An alto saxophone of up to 2.5 kg hangs from the player's neck by one point on its back. This part is that point.

- The strap ends in a hook of 4 mm wire, which must go in and out easily and swing freely.
- The part stands on a brass plate that is soldered to the body. The plate is a lozenge 40 mm long along the body and 17 mm wide. It is straight along its length and curved across it.
- A jerk puts 60 N on the hook, upward along the body or sideways.
- The joint to the plate is made by torch, so count on soft, annealed metal.
- Sweat reaches it, and clothes rub on it.
- Yearly need: 600.

A 9 mm eye takes the 4 mm hook with 5 mm to spare. The ring round it is 3 mm wide and 3 mm thick, and stands in line with the body, because the plate is straight only in that direction. A foot 20 mm long and 3 mm wide gives the solder its area.

The sideways pull is the hard case, since it bends the ring across its thin direction. With the hook at the top of the eye, the worst section lies 7.5 mm below it, where 7 mm of metal is left: 60 × 7.5 / (7 × 3² / 6) = 43 MPa. Annealed brass yields at roughly 100 MPa.

The outline is flat, so it is laser cut from 3 mm C260 plate, which needs no tooling. It is silver plated once soldered.

Edges left square from the laser would fray clothes and scrape the hook. Before soldering, all edges but those of the foot's underside are therefore rounded to 0.5 mm, and the notches between ring and foot are cut to the same radius; this raises the 43 MPa only to about 45.

The part in CadQuery (millimetres):

```python
"""Strap ring."""

import cadquery as cq

# Strap face: a 9 mm eye for the hook
ring = (
    cq.Workplane("XY")
    .moveTo(0, 1.5)
    .rect(20, 3)
    .extrude(3)
    .moveTo(0, 8.5)
    .circle(7.5)
    .circle(4.5)
    .extrude(3)
    # Rounded for clothes and the hook; the foot's underside stays square for the solder
    .faces("+Y")
    .edges("|Z")
    .fillet(0.5)
    .faces("|Z")
    .edges("not <Y")
    .fillet(0.5)
)

result = ring
```
